We need 1,500 closed ends a year for a gripper's oval cylinder. Heights run from the mounting base, other sizes from its centre. The upper housing, 100 x 60 mm, stands on this part with two feet at 30 mm; between the feet, 70 mm apart, its face lies at 36.5 mm and holds the 62 x 45 mm bore. The feet have M6 threads, 12 mm deep, on 82 x 16 mm, and 9 H7 seats, 3 mm deep, for two centring sleeves at (-41, -22.5) and (41, 22.5) mm. The piston's skirt, 60.4 x 43.4 mm, comes down to a stop at 3 mm. Air at up to 6.5 bar passes the joint in two 3 mm holes at x = ±30, y = 19.5 mm, and must also be available at M5 ports in the base. The hole at x = -30 mm must feed the room behind the piston too; the other serves the piston's rod side and must stay shut off from that room. Air, springs and the jaws' load together push the part away with up to 7,500 N. The machine holds it by M8 screws on 82 x 45 mm, or by M6 screws that come through from above. Two 12 mm sleeves, which go 3 mm into the base at the same places as the feet's, centre it on the machine's adapter plate. Two 4 mm switches slide up from the base at x = ±3.1, y = 27.85 mm.

The part has to seal against one face while it stands on two others. I let only the feet bear: a 69 mm tongue rises between them to 36.4 mm and stops 0.1 mm short. An O-ring of 1.5 mm cord in a 1.05 mm groove bridges that gap, squeezed to 1.15 mm, or by 23%. The two air holes get small rings in seats of the same depth.

It is milled from 7075-T6 bar and hard anodised. The oval room is 61.4 x 44.4 mm, 0.5 mm clear of the skirt all round, so it needs no fine finish. Its 3 mm floor sees roughly 0.44 x 0.65 x 44.4² / 3² = 63 MPa at full pressure, well within the alloy.

Four M6 screws from the base share the 7,500 N, which gives each 7,500 / (4 x 20.1) = 93 MPa. The M8 mounting threads are cut in 6.8 mm holes that run right through, so an M6 screw passes the same hole from above.

CAD program (FreeCAD, mm):

```python
"""Spring housing. Its base lies at z = 0.

The levels (_Z) are measured from the gripper's jaw face, 92 mm above the base; subtracting BASE_Z gives heights from the base.
"""

import FreeCAD as App
import Part
from FreeCAD import Vector
import math

WIDTH = 60
BLOCK_LENGTH = 100
SEAM_Z = -55.5
FOOT_Z = -62
BASE_Z = -92
LEAD = 0.3  # chamfer at the mouths of holes
DRILL_POINT = 140
G_EIGHTH = 9.728  # ISO 228 G1/8
THREADS = {2: (0.4, 1.6), 2.5: (0.45, 2.05), 3: (0.5, 2.5), 4: (0.7, 3.3), 5: (0.8, 4.2), 6: (1, 5), 8: (1.25, 6.8), G_EIGHTH: (0.907, 8.8)}
BORE_LENGTH = 62
BORE_WIDTH = 45
BORE_CENTRE = (BORE_LENGTH - BORE_WIDTH) / 2
TONGUE_LENGTH = 69
SEAM_GAP = 0.1  # +-0.04: only the feet bear, and the tongue's O-rings bridge this gap
TONGUE_Z = SEAM_Z - SEAM_GAP
CUP_STEP, CUP_FLOOR_Z, CUP_SLIT_Z = 0.3, -89, -81.5
SEAM_RING_OFFSET = 1.5
SEAM_GROOVE_WIDTH = 1.9
GLAND = 1.15
SEAM_GROOVE_DEPTH = GLAND - SEAM_GAP
CUP_SCREWS = [(x, y) for x in (-41, 41) for y in (-8, 8)]
CUP_SCREW_HOLE = 6.6
CUP_SCREW_BORE = (11, 10)
AIRWAY_X = 30
AIRWAY_Y = 19.5
AIRWAY_D = 3
AIRWAYS = [(-AIRWAY_X, AIRWAY_Y), (AIRWAY_X, AIRWAY_Y)]
SLIT_D, SLIT_WIDTH, SLIT_OFFSET = 18, 2, 19.7  # joins an airway to the cylinder
SLIT_BEARING = math.atan2(AIRWAY_Y, AIRWAY_X - BORE_CENTRE)
SLIT_X, SLIT_Y = BORE_CENTRE + SLIT_OFFSET * math.cos(SLIT_BEARING), SLIT_OFFSET * math.sin(SLIT_BEARING)
AIRWAY_RING_SEAT = (6.3, SEAM_GROOVE_DEPTH)
DIRECT_THREAD = (5, 7, 8.5)  # hose-free ports in the base
MOUNT_X = 41
MOUNT_Y = 22.5
MOUNTS = [(x, y) for x in (-MOUNT_X, MOUNT_X) for y in (-MOUNT_Y, MOUNT_Y)]
MOUNT_THREAD, MOUNT_TAPPED = 8, 17  # M8 from the base
SLEEVES = [(-MOUNT_X, -MOUNT_Y), (MOUNT_X, MOUNT_Y)]
SLEEVE_SEAT = (9, 3)
BASE_SEAT = (12, 3)  # 12 H7 seats for the adapter plate's centring sleeves
SLOT_X = 3.1
SLOT_MOUTH = 3.3
SLOT_D = 4.2
SLOT_Y = 27.85


def facing(normal, points):
    """Places on a face that looks along the normal."""
    turn = App.Rotation(Vector(0, 0, 1), Vector(*normal))
    return [App.Placement(Vector(*point), turn) for point in points]


def from_top(z, points):
    return facing((0, 0, 1), [(x, y, z) for x, y in points])


def from_base(z, points):
    return facing((0, 0, -1), [(x, y, z) for x, y in points])


def point_length(d, angle=DRILL_POINT):
    return d / 2 / math.tan(math.radians(angle / 2))


def cut_round(shape, places, profile):
    """Cuts a round hole of (radius, depth) points at each place."""
    points = [Vector(r, 0, -depth) for r, depth in [(0, 0), *profile, (0, 0)]]
    cutter = Part.Face(Part.makePolygon(points)).revolve(Vector(0, 0, 0), Vector(0, 0, 1), 360)
    for place in places:
        shape = shape.cut(cutter.transformed(place.toMatrix()))
    return shape


def mouth(d, lead):
    return [(d / 2 + lead, 0), (d / 2, lead)] if lead else [(d / 2, 0)]


def counterbore(shape, places, d, depth, lead=LEAD):
    return cut_round(shape, places, [*mouth(d, lead), (d / 2, depth), (0, depth)])


def drilled(shape, places, d, depth, lead=0, point=DRILL_POINT):
    return cut_round(shape, places, [*mouth(d, lead), (d / 2, depth), (0, depth + point_length(d, point))])


def tapped(shape, places, d, thread_depth, depth, lead=0):
    core = THREADS[d][1]
    return cut_round(shape, places, [*mouth(d, lead), (d / 2, thread_depth), (core / 2, thread_depth), (core / 2, depth), (0, depth + point_length(core))])


def oval(z, offset=0):
    """The cylinder's outline at a level, grown by the offset."""
    c, r = BORE_CENTRE, BORE_WIDTH / 2 + offset
    return Part.Face(Part.Wire([
        Part.LineSegment(Vector(-c, -r, z), Vector(c, -r, z)).toShape(),
        Part.Arc(Vector(c, -r, z), Vector(c + r, 0, z), Vector(c, r, z)).toShape(),
        Part.LineSegment(Vector(c, r, z), Vector(-c, r, z)).toShape(),
        Part.Arc(Vector(-c, r, z), Vector(-c - r, 0, z), Vector(-c, -r, z)).toShape(),
    ]))


def sensor_slot(x, height):
    """A round slot that opens through a narrower mouth towards +Y."""
    r, half = SLOT_D / 2, SLOT_MOUTH / 2
    neck = SLOT_Y + math.sqrt(r**2 - half**2)
    outside = SLOT_Y + SLOT_D
    left, right = Vector(x - half, neck, 0), Vector(x + half, neck, 0)
    outline = Part.Wire([
        Part.Arc(left, Vector(x, SLOT_Y - r, 0), right).toShape(),
        Part.LineSegment(right, Vector(x + half, outside, 0)).toShape(),
        Part.LineSegment(Vector(x + half, outside, 0), Vector(x - half, outside, 0)).toShape(),
        Part.LineSegment(Vector(x - half, outside, 0), left).toShape(),
    ])
    return Part.Face(outline).extrude(Vector(0, 0, height))


shoulder, top, floor = FOOT_Z - BASE_Z, TONGUE_Z - BASE_Z, CUP_FLOOR_Z - BASE_Z

# Block, with a tongue that goes between the housing's feet
block = Part.makeBox(BLOCK_LENGTH, WIDTH, shoulder, Vector(-BLOCK_LENGTH / 2, -WIDTH / 2, 0))
tongue = Part.makeBox(TONGUE_LENGTH, WIDTH, top, Vector(-TONGUE_LENGTH / 2, -WIDTH / 2, 0))
cup = block.fuse(tongue).removeSplitter()

# The room for the piston's skirt, and the seal groove round it
cup = cup.cut(oval(floor, -CUP_STEP).extrude(Vector(0, 0, top - floor)))
down = Vector(0, 0, -SEAM_GROOVE_DEPTH)
groove = oval(top, SEAM_RING_OFFSET + SEAM_GROOVE_WIDTH / 2).extrude(down)
groove = groove.cut(oval(top, SEAM_RING_OFFSET - SEAM_GROOVE_WIDTH / 2).extrude(down))
cup = cup.cut(groove)

# Airways to the hose-free ports, and the slit from the one at -X to the piston's back
cup = drilled(cup, from_top(top, AIRWAYS), AIRWAY_D, top)
cup = counterbore(cup, from_top(top, AIRWAYS), *AIRWAY_RING_SEAT, lead=0)
cup = tapped(cup, from_base(0, AIRWAYS), *DIRECT_THREAD, lead=LEAD)
cup = cup.cut(Part.makeCylinder(SLIT_D / 2, SLIT_WIDTH, Vector(-SLIT_X, SLIT_Y, CUP_SLIT_Z - BASE_Z)))

# Its own screws, the mounting threads, and sleeve seats in both faces
cup = drilled(cup, from_base(0, CUP_SCREWS), CUP_SCREW_HOLE, shoulder)
cup = counterbore(cup, from_base(0, CUP_SCREWS), *CUP_SCREW_BORE)
cup = tapped(cup, from_base(0, MOUNTS), MOUNT_THREAD, MOUNT_TAPPED, shoulder, lead=LEAD)
cup = counterbore(cup, from_base(0, SLEEVES), *BASE_SEAT)
cup = counterbore(cup, from_top(shoulder, SLEEVES), *SLEEVE_SEAT)

# Sensor slots
for x in (-SLOT_X, SLOT_X):
    cup = cup.cut(sensor_slot(x, top))

result = cup.removeSplitter()
Part.show(result)
```
